- Job: the upper half of a table clamp that carries an upright post. It rests on the table and takes the clamp's reaction.
- Datum: post axis at x = 0, y = 0, with x toward the table; z = 0 at the top of the leg below.
- Post: 31.55 mm diameter, passes right through.
- Leg: x from -22 to 20, 80 mm wide. Four M6 screws rise 9.5 mm out of it, at x = -12 and 11, y = ±29.
- Table: its edge is at x = 20. A rubber pad lies between it and this part.
- Load: the table pushes up with 4.9 kN, at worst centred at x = 75.
- Room on the table: 120 mm wide, and up to x = 100.
- Indoors, wiped with disinfectant, within reach of hands.
- 200 a year.

The foot is a cantilever: it is held at the leg and pushed up out over the table. I make it a flat plate, 16 mm thick. The weakest section is at the front screws, x = 11, where post bore and threads leave about 45 mm of the 80 mm width. The moment there is 4.9 kN × 64 mm = 314 Nm, which gives about 160 MPa. 6061-T6 yields at about 275 MPa, so it will do.

The plate matches the leg behind the table's edge, then widens to 101 mm at x = 66, where the rounding of the front corners ends the flare (sharp, they would be 108 mm apart at x = 80), which steadies the post sideways. The 31.6 mm bore guides the post with 0.05 mm of play and has a lead-in at both mouths. The M6 threads are blind, 11.2 mm deep, so the top stays closed and easy to wipe.

It is milled from a sawn block in two set-ups and anodised. The top edges are rounded to 2 mm and the front corners to 14 mm for hands.

The part in CadQuery (millimetres):

```python
"""Foot."""

import cadquery as cq

PITCH = {2: 0.4, 3: 0.5, 4: 0.7, 5: 0.8, 6: 1.0, 8: 1.25, 12: 1.75}
CORE = {2: 1.6, 3: 2.5, 4: 3.3, 5: 4.2, 6: 5.0, 8: 6.8, 12: 10.2}
lead_in = 0.5
foot_back, foot_front, table_edge, foot_thickness = -22, 80, 20, 16
leg_width, foot_width, leg_corner, foot_corner = 80, 108, 8, 14
leg_bolts = [(x, y) for x in (-12, 11) for y in (-29, 29)]
post_bore = 31.6


def both_flanks(corners):
    """The corners of one half, and their mirror image across y = 0."""
    return corners + [(x, -y) for x, y in reversed(corners)]


def drill(points, diameter, depth):
    """Tools for blind holes going up from the underside."""
    return cq.Workplane("XY").pushPoints(points).circle(diameter / 2).extrude(depth)


def tap(body, points, size, depth):
    """A blind thread, with the core hole two pitches deeper."""
    return body.cut(drill(points, size, depth)).cut(drill(points, CORE[size], depth + 2 * PITCH[size]))


foot = (
    cq.Workplane("XY")
    .polyline(both_flanks([(foot_back, -leg_width / 2), (table_edge, -leg_width / 2), (foot_front, -foot_width / 2)]))
    .close()
    .extrude(foot_thickness)
)
foot = foot.edges("|Z").edges("<X").fillet(leg_corner)
foot = foot.edges("|Z").edges(">X").fillet(foot_corner)
foot = foot.faces(">Z").edges().fillet(2)

# A through bore with a lead-in at both mouths.
foot = foot.cut(cq.Workplane("XY").circle(post_bore / 2).extrude(foot_thickness))
foot = foot.edges("%CIRCLE").edges(cq.selectors.RadiusNthSelector(-1)).chamfer(lead_in)

foot = tap(foot, leg_bolts, 6, 11.2)

result = foot
```
